This former carries the windings of a 26 : 2 transformer inside an induction heater's handpiece. It slips over the centre leg of a ferrite core, whose two halves close from the leg's ends. The datum is the middle of the leg.

- Core: the leg is 20 x 45 mm. The window on each side of it is 19 mm wide and 37 mm high, along the leg.
- Primary: two layers of 13 turns of triple-insulated litz, 2.4 mm across the insulation. Both ends leave on the fan's side, over the same end of the winding, 7.5 mm off centre.
- Secondary: two turns of a 10.8 mm band.
- Build of all layers with their films: 11.4 mm.
- Air: a fan blows along the 45 mm direction. Keep 5.5 mm of each window open beside the winding.
- Room on the fan's side: 38 mm from the datum.

The primary is on the mains side and must stay insulated from the core. A cut-out acts at 100 °C on the winding. Yearly need: 3,000.

Window space decides this part: every millimetre of plastic is taken from copper or air. I mould it in PBT-GF30 V0, which insulates, resists flame and keeps thin walls stiff at 100 °C.

The bobbin is 36.6 mm long in a 37 mm window. With 1.3 mm cheeks, 34 mm remains for winding. Thirteen turns and the step of their helix need 14 x 2.4 = 33.6 mm, and the secondary needs three bands, 32.4 mm.

The tube's wall is about 1.2 mm. The cheeks measure 46.5 x 71.5 mm, about as far as the finished winding reaches, and leave 5.75 mm of each window to the air. On the fan's side one cheek has a 20 mm gap down to the tube, so the inner layer's end can leave without crossing a plastic edge. In this gap the wire passes only 1.7 mm from the core with no cheek between them, so the litz's triple insulation must stay whole there.

Two jaws form the winding space, and a slide from each end forms half the bore. The bore therefore widens from 20.7 x 45.7 mm in the middle to 21 x 46 at the ends, which also helps the core halves to enter.

The model, in CadQuery:

```python
"""Bobbin."""

import math

import cadquery as cq

SIDES = (-1, 1)
DRAFT = 1
CORE_T = 45
CORE_LEG = 20
BOBBIN_L, BOBBIN_WALL, BOBBIN_PLAY, CHEEK = 36.6, 1.3, 0.4, (46.5, 71.5, 1.3)
WINDING_L, CHEEK_R, CHEEK_WAY = BOBBIN_L - 2 * CHEEK[2], 10, 20


def face_y(build):
    """How far the winding's front and rear lie from the leg's middle, at this build."""
    return CORE_T / 2 + BOBBIN_PLAY + BOBBIN_WALL + build


def bobbin_bore(s):
    """One half of the bore: it widens toward the end."""
    return (
        cq.Workplane(cq.Plane((0, 0, s * BOBBIN_L / 2), (1, 0, 0), (0, 0, -s)))
        .rect(CORE_LEG + 2.5 * BOBBIN_PLAY, CORE_T + 2.5 * BOBBIN_PLAY)
        .extrude(BOBBIN_L / 2, taper=DRAFT / 2)
    )


def jaws_block(width, y, angle, radius):
    """A block of the bobbin's length, narrowing from the middle to both jaws' ends."""
    x = width / 2
    end_x = x - y * math.tan(math.radians(angle))
    return (
        cq.Workplane("XY")
        .polyline([(x, 0), (end_x, y), (-end_x, y), (-x, 0), (-end_x, -y), (end_x, -y)])
        .close()
        .extrude(BOBBIN_L / 2, both=True)
        .edges("|Z")
        .edges(">Y or <Y")
        .fillet(radius)
    )


tube = jaws_block(CORE_LEG + 2 * (BOBBIN_PLAY + BOBBIN_WALL), face_y(0), DRAFT / 2, BOBBIN_WALL)

# the room between the cheeks, which thin toward their rims
room_y = CHEEK[1]
room_z = WINDING_L / 2 + room_y * math.tan(math.radians(DRAFT / 2))
room = (
    cq.Workplane("YZ")
    .polyline([
        (0, WINDING_L / 2), (room_y, room_z), (room_y, -room_z),
        (0, -WINDING_L / 2), (-room_y, -room_z), (-room_y, room_z),
    ])
    .close()
    .extrude(CHEEK[0], both=True)
)

bobbin = jaws_block(CHEEK[0], CHEEK[1] / 2, DRAFT, CHEEK_R).cut(room).union(tube)

# the primary's way out
bobbin = bobbin.cut(
    cq.Workplane("XY", origin=(0, CHEEK[1] / 2, WINDING_L / 2))
    .box(CHEEK_WAY, CHEEK[1] - 2 * face_y(0), CHEEK[2], centered=(True, True, False))
)

for s in SIDES:
    bobbin = bobbin.cut(bobbin_bore(s))

result = bobbin
```
